Two hard-cased battery packs of 2 kg each stand side by side in a shallow metal tray on a drone, held down by a strap. This piece lies between them and the tray, so that they neither slide nor rattle on bare metal. The packs cover 152 x 192 mm together; the tray's floor is flat over 151 x 191 mm, with four windows of 44 x 64 mm in it, centred 38 mm to each side of its middle and 44 mm to the front and rear, and its rims rise 10.5 mm above it and must still hold the packs sideways. Spray and wash water get in. One per drone makes 300 a year.

Grip, some give and resistance to water and weather are all that is asked, and EPDM sheet has them. A steel-rule die cuts the mat in one stroke and costs little, which fits 300 a year.

I make it 146 x 186 mm. That leaves 2.5 mm to the start of the tray's bends on every side, so the edge lies flat and does not climb the radius, yet it lies under nearly the whole of both packs. The corners have 6 mm radii, so they do not lift as easily as sharp ones.

The sheet is 1.5 mm thick. The rims then still stand 9 mm above the packs' undersides and keep them in place. The mat is bonded to the tray, so it stays there when packs are pulled out. The glue goes only on the metal: the windows leave a band at least 13 mm wide under the mat's whole edge.

The model, in CadQuery:

```python
"""Battery mat."""

import cadquery as cq

MAT, MAT_T, MAT_CORNER = (146, 186), 1.5, 6

mat = cq.Workplane("XY").rect(*MAT).extrude(MAT_T).edges("|Z").fillet(MAT_CORNER)

result = mat
```
